- Marks the settings of a hand-turned height control in a mower: it drops into notches on top of a plastic gear.
- Datum: the gear's top face, and the point where the notch under the nose lies, 14 mm from the gear's axis. Distances along the tangent there.
- Notches: nine, 40 degrees apart, V of 90 degrees, 1.5 deep, from radius 10 to 18.
- A column of 18.6 mm stands on the gear's axis and must stay clear.
- Two posts, 6 across with 2.3 pilot holes, at 31.5 and 40.5 from the nose; their tops are 5.2 above the gear.
- It must work alike in both directions, and never lose contact in a notch.
- The cutter's weight rests on level steps elsewhere and does not reach this part.
- Dry and closed in. 20,000 needed a year.

Since no load has to be held, a light strip will do: spring steel 301, 0.61 thick and 6 wide, pierced, sheared from strip of its own width and bent. At that width it keeps 1.7 mm from the column, if it lies straight.

The strip lies flat on both posts, held by two screws so it cannot turn once they are tight, then slopes down by 8 degrees to a nose bent at 45 degrees each way. Equal slopes make both directions feel the same. The nose's outer radius is 3.1 mm, so it rests on the notch's two edges without play.

Play in the holes lets the strip be clamped askew, so they are 3.0, close round the 2.9 screws. The usual 3.3 holes would have 0.2 mm of play round each screw, which grows to 1.6 mm at the nose. The notches would reach only 0.5 mm past a strip 7 wide on either side, so its nose could ride on the uncut face or rub the column. With 3.0 holes the play lets the nose stray by 0.4 mm, and the notches reach 1.0 mm past a strip 6 wide on either side.

Free, the nose would sit 0.96 mm lower than the notch lets it, which keeps it pressed. Between notches it is lifted by 1.35. Over 28.5 mm of free length the strip gives 2.8 N/mm, so 2.7 N in a notch and 3.8 N between, at 295 MPa. That is a light click, to be tried by hand; thicker strip would strengthen it.

The slope is 8 degrees because one degree of error in that bend moves the nose by 0.45 mm. A slope of 6 degrees would press it by only 0.27 mm, so it could hang clear of a notch. At 8 degrees it is still pressed by 0.5 mm if the bend is a degree short.

CAD program (build123d, mm):

```python
"""Detent leaf. The origin is the root end of its underside, level with the posts' tops: 5.2 above the gear's top face and 45 from the notch. x runs toward the nose, z up."""

from build123d import *

DETENT_HOLE = 3  # close round the 2.9 screws, so that the nose stays over the notches
DETENT_SCREWS = (4.5, 13.5)
LEAF_T, LEAF_W, LEAF_BEND = 0.61, 6, 2.5
LEAF_PATH = [(19, 0), (20, -8), (3, -45), (3, 45)]  # straights from the root to the tip, and their slopes


def strip_corners(path, t, radius):
    """Both edges of a bent strip from the side: for each straight its two ends on the underside, and its normal."""
    at, ends = Vector(), []
    for k, (length, slope) in enumerate(path):
        way = Vector(1, 0, 0).rotate(Axis.Y, -slope)
        normal = Vector(-way.Z, 0, way.X)
        if k:
            at += (ends[-1][2] - normal) * (radius + t if slope > path[k - 1][1] else -radius)
        ends.append((at, at + way * length, normal))
        at = at + way * length
    return ends


def bent_strip(path, t, radius, width):
    """A strip along x with its underside starting at the origin."""
    ends, edges = strip_corners(path, t, radius), []
    for lift in (0, t):
        edges += [Edge.make_line(a + n * lift, b + n * lift) for a, b, n in ends]
        edges += [Edge.make_tangent_arc(b + n * lift, b - a, c + m * lift) for (a, b, n), (c, _, m) in zip(ends, ends[1:])]
    edges += [Edge.make_line(p, p + n * t) for p, n in ((ends[0][0], ends[0][2]), ends[-1][1:])]
    return Solid.extrude(Face(Wire(edges)).moved(Pos(0, -width / 2, 0)), (0, width, 0))


with BuildPart() as leaf:
    add(bent_strip(LEAF_PATH, LEAF_T, LEAF_BEND, LEAF_W))
    with Locations(*((along, 0) for along in DETENT_SCREWS)):
        Hole(DETENT_HOLE / 2, 2)

result = leaf.part
```
